This tub collects up to 0.15 kg of dust in a robot vacuum and is pulled out rearward, emptied and rinsed. Measure from the robot's centre, on the bay's floor. The bay is 183 mm wide; the outer panel that the tub carries behind it has a 160 mm inner radius. Ahead, foam rings 3 mm thick, with their faces at y 54.1, surround an oval inlet of 65 × 12 mm at z 15 and an outlet of 80 × 7 mm at z 41. A lid with 2 mm foam, its face at z 47.3, hinges on 2 mm pins at y 50.3, z 48.7, outboard of lugs that end at x ±81.7. Its side clasps, at y 105, hook up at z 31.3. A latch slider 24.8 mm wide rides behind y 147.6 on an upright 6 mm spring. An inlet flap hangs inside from three 2.6 mm studs, 26 mm apart at z 27. Both seals must close with a thumb's push. 100,000 a year.

Clear ABS shows how full the bin is once it is pulled out. The walls are 2.2 mm, with 0.6° of draft towards the rim. Round the latch's niche they thicken to 3.1 mm at the floor, because the mould draws both of their faces upward. The tub fills the bay with about 1 mm to spare at each side and holds about 690 ml before the lid's fittings take their share. Corners are rounded 1 mm inside and 3.2 mm outside, which keeps the wall even and leaves no sharp crease for wet dust.

Pressing flat faces into foam would take too much force. Narrow beads do the sealing instead. Those round the ports are 1.2 mm wide and 1.4 mm high and sink 1 mm into the foam; one on the rim, 1 × 1 mm, sinks 0.7 mm.

The sides are recessed 4.4 mm, so the clasps lie within the bin's width and catch under short ribs there. A niche in the rear wall guides the latch slider, and a post on its floor centres the spring. Ears at the front corners carry the hinge pins, and three holes above the inlet take the flap's studs.

CAD program (build123d, mm):

```python
"""Dust bin. Heights count from the ground, so the bay's floor lies at z 13; the robot's nose points to -y."""

import math
from build123d import *

ADD = Mode.ADD
CUT = Mode.SUBTRACT


def sin(degrees):
    return math.sin(math.radians(degrees))


def cos(degrees):
    return math.cos(math.radians(degrees))


DRAFT = 0.6
ROOT_R, SMALL_ROOT_R = 1, 0.7  # inside corners: half of a wall, and half of a boss's or a small piece's wall
BODY_R = 162.5
FLOOR_Z, FLOOR_T = 10, 3
FLOOR_TOP = FLOOR_Z + FLOOR_T
PIN_D = 2
INLET_Z = 28
INLET_L = 65
INLET_W = 12
OUTLET_Z = 54
OUTLET_L = 80
OUTLET_W = 7
LAND = 3.5
BIN_X, BIN_Y, BIN_R, BIN_Z, BIN_TOP, BIN_WALL = 91, 54.5, 158, FLOOR_TOP, 60, 2.2
PORT_LAND_X, PORT_LAND_Z = OUTLET_L / 2 + 5, BIN_Z + 4
PORT_BEAD_W, PORT_BEAD_H, RIM_BEAD_W, RIM_BEAD_H = 1.2, 1.4, 1, 1  # narrow beads press into the foam, so that a thumb shuts bin and lid
FLAP_STUDS = (-26, 0, 26)
STUD_Z = 40
STUD_D = 2.6
LID_Z = 62.3
LID_T = 2
HINGE_Y = BIN_Y - 4.2
HINGE_R = 2.6
BIN_EAR = (82, 90)
HINGE_Z = LID_Z + LID_T - HINGE_R
CLASP_X = 88.1
CLASP_Y = 105
CLASP_Z = 44.3
RECESS_X, RECESS_FROM, RECESS_TO = 86.6, 94.5, 118.5  # in the bin's sides, for the clasps
NICHE_X = 13
NICHE_Y = 147.5
CATCH_Y = 151.2


def oblong(x0, x1, y0, y1, r=0, grow=0):
    with BuildSketch() as outline:
        with Locations(((x0 + x1) / 2, (y0 + y1) / 2)):
            size = abs(x1 - x0) + 2 * grow, abs(y1 - y0) + 2 * grow
            RectangleRounded(*size, r + grow) if r else Rectangle(*size)
    return outline.sketch


def plaque(at, length, width, r=0, grow=0):
    return oblong(at[0] - length / 2, at[0] + length / 2, at[1] - width / 2, at[1] + width / 2, r, grow)


def discs(points, d):
    with BuildSketch() as outline:
        with Locations(*[p[:2] for p in points]):
            Circle(d / 2)
    return outline.sketch


def oval(at, length, width, turn=0):
    with BuildSketch() as outline:
        with Locations(at[:2]):
            SlotOverall(length, width, rotation=turn)
    return outline.sketch


def shape(*points):
    """A closed outline through corners (x, y); a point (x, y, "arc") is the middle of an arc."""
    corners = list(zip(points[-1:] + points[:-1], points, points[1:] + points[:1]))
    with BuildSketch() as outline:
        with BuildLine():
            add([Edge.make_three_point_arc(a, b[:2], c) if len(b) == 3 else Edge.make_line(b, c) for a, b, c in corners if len(c) == 2])
        make_face()
    return outline.sketch


def sharp_edges(body, sense, levels=()):
    """A body's outside (1) or inside (-1) corners; with levels, those that lie at these heights."""
    sides = {}
    for face in body.faces():
        for edge in face.edges():
            if not levels or any(all(abs((edge @ t).Z - z) < 0.001 for t in (0, 0.5, 1)) for z in levels):
                sides.setdefault(edge, []).append(face)
    bend = lambda edge, one, other: one.normal_at(edge @ 0.5).cross(other.normal_at(edge @ 0.5)).dot(edge % 0.5)
    return ShapeList(edge for edge, faces in sides.items() if len(faces) == 2 and sense * bend(edge, *faces) > 0.1)


def roots(body, *levels):
    return sharp_edges(body, -1, levels)


def upright(edges):
    return edges.filter_by(lambda edge: abs((edge % 0.5).Z) > 0.95)


def pad(outline, z0, z1, taper=DRAFT, on=Plane.XY, mode=ADD, r=0):
    """Extrudes outlines from z0 to z1, narrowing on the way by the taper; r rounds every edge but those at z0."""
    start, way, solids = on.offset(z0), on.z_dir * math.copysign(1, z1 - z0), []
    for face in [f for o in (outline if isinstance(outline, list) else [outline]) for f in o.faces()]:
        with BuildPart() as prism:
            extrude(start * face, abs(z1 - z0), dir=way)
            if taper:
                draft([f for f in prism.faces() if abs(f.normal_at().dot(way)) < 0.5], Plane(start.origin, z_dir=way), taper)
            if r:
                fillet([e for e in sharp_edges(prism, 1) if (e @ 0.5 - start.origin).dot(way) > 0.01], r)
        solids.append(prism.part)
    return add(solids, mode=mode)


def cut(outline, z0, z1, taper=DRAFT, on=Plane.XY, r=0):
    pad(outline, z0, z1, taper, on, CUT, r)


FRONT = Plane((0, 0, 0), (-1, 0, 0), (0, 1, 0))  # outlines in (-x, z), extruded along y
SIDE = Plane.YZ  # outlines in (y, z), extruded along x


def inlet(grow=0):
    return oval((0, INLET_Z), INLET_L + 2 * grow, INLET_W + 2 * grow)


def outlet(grow=0):
    return plaque((0, OUTLET_Z), OUTLET_L, OUTLET_W, 1, grow)


def bin_outline(inset=0, niche=True, recesses=True):
    """The bin's plan at its rim, with the niche for the catch and the recesses for the clasps."""
    x, r, half_niche = BIN_X - inset, BIN_R - inset, NICHE_X + inset
    angles = [math.degrees(math.asin(v / r)) for v in (x, half_niche)]
    rear = lambda a: (r * sin(a), r * cos(a))
    recess = [(x, RECESS_FROM - inset), (RECESS_X - inset, RECESS_FROM - inset), (RECESS_X - inset, RECESS_TO + inset), (x, RECESS_TO + inset)]
    half = [(x, BIN_Y + inset), *recess * recesses, rear(angles[0])]
    if not niche:
        return shape(*half, (0, r, "arc"), *[(-p[0], p[1]) for p in reversed(half)])
    half += [(*rear(sum(angles) / 2), "arc"), rear(angles[1]), (half_niche, NICHE_Y - inset)]
    return shape(*half, *[(-p[0], *p[1:]) for p in reversed(half)])


def bin_form(inset=0):
    """The bin's outside; inset by its wall, the room in it. The corners of the two are concentric."""
    with BuildPart() as form:
        pad(bin_outline(inset, niche=inset > 0), BIN_TOP, BIN_Z + inset)
        fillet(roots(form), ROOT_R + inset)
        fillet([e for e in sharp_edges(form, 1) if (e @ 0.5).Z < BIN_TOP - 1], ROOT_R + BIN_WALL - inset)
    return form.part


def knuckles(span, z0, z1, bore):
    """A knuckle at each side, on a neck between these heights."""
    for s in (1, -1):
        pad([plaque((HINGE_Y, HINGE_Z), 2 * HINGE_R, 2 * HINGE_R, 1.6), oblong(HINGE_Y, BIN_Y + 1.5, z0, z1)], s * span[0], s * span[1], 0, SIDE)
        cut(discs([(HINGE_Y, HINGE_Z)], bore), s * span[0], s * span[1], 0, SIDE)


def studs(d):
    return discs([(x, STUD_Z) for x in FLAP_STUDS], d)


floor = BIN_Z + BIN_WALL
with BuildPart() as tub:
    add(bin_form())
    pad([oblong(s * (RECESS_X - 1), s * (CLASP_X + 1.4), CLASP_Y - 1, CLASP_Y + 3.5) for s in (1, -1)], BIN_TOP, CLASP_Z)  # the clasps catch under these ribs
    fillet(upright(roots(tub)), SMALL_ROOT_R)
    pad(oblong(-PORT_LAND_X, PORT_LAND_X, BIN_Y, BIN_Y + 1), PORT_LAND_Z, BIN_TOP, 0)  # flat land for the ports
    knuckles(BIN_EAR, BIN_TOP - BIN_WALL, BIN_TOP, PIN_D - 0.03)
    cut(oblong(-NICHE_X, NICHE_X, NICHE_Y, BODY_R), BIN_TOP, floor, r=ROOT_R)  # the catch's spring stands on its floor
    add(bin_form(BIN_WALL), mode=CUT)
    with BuildPart() as bead:
        pad(bin_outline(0.8), BIN_TOP, BIN_TOP + RIM_BEAD_H, 0)
        cut(bin_outline(0.8 + RIM_BEAD_W), BIN_TOP, BIN_TOP + RIM_BEAD_H, 0)
        fillet(upright(roots(bead)), 1.4)
        fillet(upright(sharp_edges(bead, 1)), 1.4 + RIM_BEAD_W)
    with BuildPart():
        pad([port((LAND + PORT_BEAD_W) / 2) for port in (inlet, outlet)], BIN_Y, BIN_Y - PORT_BEAD_H, 0, FRONT)
        cut([port((LAND - PORT_BEAD_W) / 2) for port in (inlet, outlet)], BIN_Y, BIN_Y - PORT_BEAD_H, 0, FRONT)
    pad(discs([(0, CATCH_Y)], 4.6), floor, floor + 5, 2)
    cut(discs([(0, CATCH_Y)], 2.2), BIN_Z, floor + 3.5)
    cut([inlet(), outlet(), studs(STUD_D)], BIN_Y, BIN_Y + 3.2, 0, FRONT)

result = tub.part
```
